Two sheet-metal pillars clad the sides of a sewing portal, and this part closes the front between them above the opening where sacks pass. The pillars' edges are 2,060 mm apart and their tops are 1,460 mm above the floor; behind the cladding stand two posts 80 mm wide, 60 and 1,535 mm from the left pillar's edge, 1,440 mm high, each with an M6 thread at 1,340 mm in the face it lies against. It must keep clear of everything below 1,200 mm and not give visibly when someone leans on its top edge with 200 N; 30 are made a year.

The screws are 1,475 mm apart, and a flat 2 mm sheet over that span would bow under a hand. So the top is folded back by 60 mm. With this lip the section has about 116,000 mm⁴ about its upright axis. But an angle pushed square to its face bends askew, which leaves 116,000 − 325,000² / 3,430,000 = about 85,000 mm⁴, and 200 N at mid-span moves the top by 200 × 1,475³ / (48 × 210,000 × 85,000) = 0.75 mm, too little to see.

It is one piece of 2 mm DC01, 2,060 mm long, laser-cut with a single fold. The lip lies level with the pillars' tops and passes 18 mm over the posts. The ends butt against the pillars and are welded there, which makes one frame of the cladding.

The face is 235 mm high and ends at 1,225 mm, clear of the opening. Two 6.6 mm holes at 1,340 mm meet the posts' threads. Two slots, 45 × 12 mm, are cut near the top.

CAD program (CadQuery, mm):

```python
"""Front band. z is the height above the floor; the left pillar's edge is at x = -660, and the band's front face at y = 1908."""

import cadquery as cq

CLEAR = {3: 3.4, 4: 4.5, 5: 5.5, 6: 6.6, 8: 9, 10: 11, 12: 13.5, 16: 17.5}  # ISO 273, medium
BEND_R = 3
PORTAL_Y = 1908
PORTAL_TOP = 1460
BAND_Z = 1225
PORTAL_T = 2
PILLARS, BAND_LIP = (-660, 1400), 60
FRONT_POSTS = (-600, 875)
BAND_SCREW_Z = 1340
BAND_SLOTS = [(295, 1415), (460, 1415)]


def make_front_band():
    back = PORTAL_Y + BAND_LIP
    inner_y, inner_z = PORTAL_Y + PORTAL_T, PORTAL_TOP - PORTAL_T
    bend_y, bend_z = inner_y + BEND_R, inner_z - BEND_R
    front = cq.Workplane("XZ", origin=(0, PORTAL_Y, 0))

    return (
        cq.Workplane("YZ", origin=(PILLARS[0], 0, 0))
        .moveTo(back, PORTAL_TOP)
        .lineTo(bend_y, PORTAL_TOP)
        .tangentArcPoint((PORTAL_Y, bend_z), relative=False)
        .lineTo(PORTAL_Y, BAND_Z)
        .lineTo(inner_y, BAND_Z)
        .lineTo(inner_y, bend_z)
        .tangentArcPoint((bend_y, inner_z), relative=False)
        .lineTo(back, inner_z)
        .close()
        .extrude(PILLARS[1] - PILLARS[0])
        .copyWorkplane(front)
        .pushPoints([(x, BAND_SCREW_Z) for x in FRONT_POSTS])
        .hole(CLEAR[6])
        .copyWorkplane(front)
        .pushPoints(BAND_SLOTS)
        .slot2D(45, 12)
        .cutThruAll()
    )


result = make_front_band()
```
